This is the start button of a cat toy, pressed by a finger and sometimes leaned on with 100 N.
- Wall: conical, outer radius 62.6 mm at the button's axis, leaning 8.7° outward toward the top, 1.8 mm thick, with a hole of Ø19.6 mm. The face should lie flush.
- Circuit board: front face 11.1 mm behind the wall's outside, backed by the housing, free for contact 7.9 mm to each side of the axis and 5.5 mm above and below.
- Switch: on the axis, 5 mm tall with its plunger, 0.25 mm stroke. A foam pad, Ø5 × 2 mm, goes between button and plunger, squeezed by 0.1 mm at rest. The switch must not take the 100 N.
- Travel: 0.8 mm.
- Below the hole, a 1 mm wide rib of the wall ends 10 mm under the axis; it can stop rotation.
- The button goes in from inside and must not come out.
- 60,000 a year.

The switch can't carry 100 N, so the cap needs a stop of its own. Four legs, 2.4 mm across at their tips, end 0.8 mm in front of the circuit board. Past that stroke a push in the middle puts 25 N on each, 5.5 MPa; if one at the rim lands on a single leg, that leg sees 22 MPa, which ABS stands. The foam takes up what the switch's 0.25 mm doesn't.

The cap is ABS, injection moulded along its own axis. It measures Ø19.2, which leaves a 0.2 mm gap all round. Its face follows the wall's cone and stands 0.1 mm proud, with a rim rounded R0.8. A Ø22 flange behind the wall overlaps the hole by 1.2 mm and traps the cap; the squeezed foam holds it there without a rattle.

Because the face is curved, the cap fits only one way up. A 1.6 mm notch in the flange straddles the wall's rib and keeps it from turning.

Behind the 2.1 mm face, two crossed ribs run from leg to leg and carry the pad where they meet.

The model, in CadQuery:

```python
"""Button, in its place in the bowl, the housing with the conical wall.

Z is the wall's axis and points up; the button's axis runs along Y at Z = 21, and its face looks toward -Y.
"""

from math import atan2, degrees, hypot, radians, tan
import cadquery as cq

DRAFT = 0.6
SLOPE = tan(radians(DRAFT))
SEAM_R = 66
SEAM_Z = 43
WALL = 1.8
BOWL_R = 60
BOWL_Z = 4
POST_R = 56
RIB_T = 1
BUTTON_D = 19.2
BUTTON_Z = 21
BUTTON_EDGE = 0.8
BUTTON_TRAVEL = 0.8
FLANGE_D, FLANGE_T, BUTTON_WALL, STEM_D = 22, 1.1, 2, 2.4
PCB_T = 1.6
KEY_BOARD_Y = -49.9
TACT_H = 5
LEG_D = 2.4
LEG_AT = (7.9, 5.5)
CUSHION_T = 2
CUSHION_SQUEEZE = 0.1
STEM_Y = KEY_BOARD_Y - PCB_T - TACT_H - CUSHION_T + CUSHION_SQUEEZE


def bowl_form(inset=0):
    return (
        cq.Workplane("YZ")
        .polyline([(0, BOWL_Z), (BOWL_R - inset, BOWL_Z), (SEAM_R - inset, SEAM_Z), (0, SEAM_Z)])
        .close()
        .revolve(360, (0, 0, 0), (0, 1, 0))
    )


def button_blank(d, inset):
    """A round plug whose face follows the bowl's wall, inset behind its outside."""
    return (
        cq.Workplane("XZ", origin=(0, -POST_R + 4, BUTTON_Z))
        .circle(d / 2)
        .extrude(20)
        .intersect(bowl_form(inset))
    )


def make_button():
    # they cross from leg to leg, and carry the pad in the middle
    rib_length = 2 * hypot(*LEG_AT)
    rib_angle = degrees(atan2(LEG_AT[1], LEG_AT[0]))
    cross = (
        cq.Sketch()
        .circle(STEM_D / 2)
        .rect(rib_length, RIB_T + 0.2, angle=rib_angle)
        .rect(rib_length, RIB_T + 0.2, angle=-rib_angle)
        .clean()
    )
    ribs = (
        cq.Workplane("XZ", origin=(0, STEM_Y, BUTTON_Z))
        .placeSketch(cross)
        .extrude(6)
        .intersect(bowl_form(WALL + 0.1))
    )

    leg = cq.Solid.makeCone(LEG_D / 2, LEG_D / 2 + 10 * SLOPE, 10)
    legs = (
        cq.Workplane("XZ", origin=(0, KEY_BOARD_Y - PCB_T - BUTTON_TRAVEL, BUTTON_Z))
        .rarray(2 * LEG_AT[0], 2 * LEG_AT[1], 2, 2)
        .eachpoint(lambda loc: leg.moved(loc), True, combine=True)
        .intersect(bowl_form(WALL + FLANGE_T / 2))
    )

    # a rib of the bowl in this notch keeps the cap from turning
    notch = (
        cq.Workplane("XY", origin=(0, -POST_R, BUTTON_Z - BUTTON_D / 2 - 0.1))
        .rect(RIB_T + 0.6, 12)
        .extrude(-3)
    )

    return (
        button_blank(BUTTON_D, -0.1)
        .faces("%CONE")
        .edges()
        .fillet(BUTTON_EDGE)
        .union(button_blank(FLANGE_D, WALL))
        .cut(bowl_form(WALL + FLANGE_T))
        .cut(button_blank(BUTTON_D - 2 * BUTTON_WALL, BUTTON_WALL))
        .union(ribs)
        .union(legs)
        .cut(notch)
    )


result = make_button()
```
